- Closes the underside of a small 5.8 GHz aerial on a drone, and ties the aerial to its coaxial stem.
- Datum: the cover's rim plane, z = 0, on the stem's axis.
- The stem is 4 across and comes up through the middle. Above z = 1.3 it is stripped to 3.6.
- The cover has a seat 36 across and 1.3 deep, and is ABS. Inside it there is room to radius 15, up to z = 10. The joint must be permanent and keep dust out.
- Three loops of 0.8 wire are soldered to the stem, 120 degrees apart. Each has a lower leg running straight out at z = 2, and its plane rises at 45 degrees from that leg. In that plane its outer side is an arc of radius 14.7, centred on the stem's axis.
- The loops' tilt sets the signal's polarisation, so it has to repeat from one aerial to the next.
- Knocks in transport; outdoor use. 5,000 a year.

Holding three wires at 45 degrees by hand would give a different aerial every time, so the floor doubles as the soldering fixture. Three ramps stand on it, each crossing a loop's lower leg at radius 11. The leg drops into a notch at the foot, and the loop lies on the 45 degree slope while it is soldered. The ramps rise to about 9 mm and taper from 1.3 to 1.0 thick, so they draw from the mould.

ABS lets the radio signal through, but it can't serve as the soldering fixture: it softens at about 100 °C, and the loops are soldered at over 200 °C only 0.3 mm above the disc. So the floor is PPS with 40% glass, which keeps its shape to about 260 °C and lets the signal through too. PPS doesn't weld to the ABS cover, so the rim has no energy director, and the disc is bonded into the seat with epoxy all round. A disc of 36 would fill the seat and leave the epoxy no room. This one is 35.8 across, for a gap of 0.1, and 1.3 thick, as deep as the seat. Its edge is straight for 0.6 and then tapers slightly, which guides it in. Glue holds poorly on smooth PPS, so the edge and the bore are roughened and wiped with solvent first.

Below, a neck 7 long surrounds the stem. With the disc it gives 8.3 mm of bore, about 104 mm² of adhesive, so knocks on the aerial reach the stem through the neck and not through the solder joints. The bore is 4.15, a 0.075 glue gap.

The part in FreeCAD (millimetres):

```python
"""Antenna floor."""

import math
import FreeCAD as App
import Part
from FreeCAD import Vector

DRAFT = 1
STEM_D = 4
NECK_D = 7
NECK_H = 7
DOME_WALL = 1.3
FLOOR_D = 35.8  # leaves 0.1 all round for epoxy in the cover's seat of 36
RIM_H = 0.6
LOBES = 3
LOBE_WIRE = 0.8
LOBE_Z = 2
LOBE_TILT = 45
RAMP_X, RAMP_T, RAMP_RUN = 11, 1.3, 7.8


def cos(degrees):
    return math.cos(math.radians(degrees))


def tan(degrees):
    return math.tan(math.radians(degrees))


def outline(points):
    """A face through points."""
    return Part.Face(Part.makePolygon(points + points[:1]))


FLOOR_EDGE = [(FLOOR_D / 2, 0), (FLOOR_D / 2, RIM_H), (FLOOR_D / 2 - 0.15, DOME_WALL)]

# Closes the cap from below; PPS with 40% glass, which stands the soldering
bore, notch = (STEM_D + 0.15) / 2, LOBE_Z - LOBE_WIRE / 2 / cos(LOBE_TILT)
top = notch + RAMP_RUN * tan(LOBE_TILT)
root, crest = RAMP_T / 2, RAMP_T / 2 - top * tan(DRAFT)

# a lobe lies on its slope while it is soldered, with the lower leg in the notch
side = [(-2.2, RIM_H), (RAMP_RUN + 1.2, RIM_H), (RAMP_RUN + 1, top), (RAMP_RUN, top), (0, notch), (-1, notch + 1), (-2, notch + 1)]
ramp = outline([Vector(RAMP_X - RAMP_T, y, z) for y, z in side]).extrude(Vector(2 * RAMP_T, 0, 0))
section = [(RAMP_X - root, 0), (RAMP_X + root, 0), (RAMP_X + crest, top), (RAMP_X - crest, top)]
ramp = ramp.common(outline([Vector(x, -FLOOR_D, z) for x, z in section]).extrude(Vector(0, 2 * FLOOR_D, 0)))

# The half section of the floor, with a fillet between neck and underside
fillet = 0.8
corner = Vector(NECK_D / 2, 0, 0)
neck_end = Vector(NECK_D / 2 - 0.4, 0, -NECK_H)
down = (neck_end - corner).normalize()
reach = fillet / math.tan(down.getAngle(Vector(1, 0, 0)) / 2)
centre = corner + Vector(reach, 0, -fillet)
start = corner + down * reach
middle = centre + (corner - centre).normalize() * fillet
end = corner + Vector(reach, 0, 0)
bend = Part.Arc(start, middle, end).toShape()
sides = Part.makePolygon(
    [end]
    + [Vector(x, 0, z) for x, z in FLOOR_EDGE]
    + [Vector(bore, 0, DOME_WALL), Vector(bore, 0, -NECK_H), neck_end, start]
)
profile = Part.Face(Part.Wire([bend] + sides.Edges))
floor = profile.revolve(Vector(0, 0, 0), Vector(0, 0, 1), 360)

ramps = [ramp.rotated(Vector(0, 0, 0), Vector(0, 0, 1), i * 360 / LOBES) for i in range(LOBES)]
floor = floor.multiFuse(ramps).removeSplitter()

result = floor
Part.show(result)
```
